- Upper of the two plates that hold the hinged blades of a two-blade drone propeller.
- Datum: the rotor's axis. The blades' pivots are M5 bolts at x = ±27 mm. Each passes through a hardened journal, 10 mm across, on which this plate rests. An M5 lock nut goes on top, at 4 N m.
- A 20 mm thrust washer round each journal must be fully covered.
- Four M3 screws with 5.5 mm heads, on a 19 mm circle at 45° to the pivots, fix the lower plate to the motor. They must go in and out with this plate in place.
- At 6,000 rpm each blade pulls outward with about 1,860 N. This plate takes half.
- Rain, spray and grit.
- 12,000 a year.

The plate is a tie between two bolts, pulled by 930 N at each end. The narrowest section runs through the screw openings: 31.9 mm less two holes of 6.2 mm, at 2.5 mm thick, is 49 mm². That gives 19 MPa. The bolts bear on their holes at 930 / (5 x 2.5) = 74 MPa. Both are modest for 6061-T6.

A flat plate needed 12,000 times a year pays for a compound die, which blanks the outline and pierces it in one stroke. The pivot holes are then drilled to 5.1 mm, close on the M5 bolts, so that the plate takes up its share of the pull. Anodising protects it.

The four 6.2 mm holes let the 5.5 mm screw heads and their key through, so the whole propeller comes off without being taken apart.

It is 78 mm long, about 33 mm wide in the middle and 22 mm at the ends, rounded there but still covering the 20 mm washers.

The model, in FreeCAD:

```python
"""Blade cap."""

from math import cos, radians, sin

import FreeCAD as App
import Part
from FreeCAD import Vector

PROP_PCD = 19
BLADE_PIVOT = 27
CAP_PLATE = 2.5
KEY_HOLE = 6.2
BLADE_HOLE = 5.1  # close on the M5 bolt, whose nut seats on the cap at 4 N m
YOKE_PLAN = [(39, -11, 10), (39, 11, 10), (0, 17, 40), (-39, 11, 10), (-39, -11, 10), (0, -17, 40)]  # corners and their radii


def polar(r, angle):
    return r * cos(radians(angle)), r * sin(radians(angle))


PROP_SCREWS = [polar(PROP_PCD / 2, a) for a in (45, 135, 225, 315)]


def yoke_plate(thickness):
    points = [Vector(x, y, 0) for x, y, radius in YOKE_PLAN]
    plate = Part.Face(Part.makePolygon(points + points[:1])).extrude(Vector(0, 0, thickness))
    for x, y, radius in YOKE_PLAN:
        middle = Vector(x, y, thickness / 2)
        corner = [e for e in plate.Edges if e.CenterOfMass.distanceToPoint(middle) < 0.01]
        plate = plate.makeFillet(radius, corner)
    return plate


plate = yoke_plate(CAP_PLATE)

# the lower plate's screws and their key pass here
holes = [Part.makeCylinder(KEY_HOLE / 2, CAP_PLATE + 2, Vector(x, y, -1)) for x, y in PROP_SCREWS]
holes += [Part.makeCylinder(BLADE_HOLE / 2, CAP_PLATE + 2, Vector(x, 0, -1)) for x in (-BLADE_PIVOT, BLADE_PIVOT)]

result = plate.cut(holes)
Part.show(result)
```
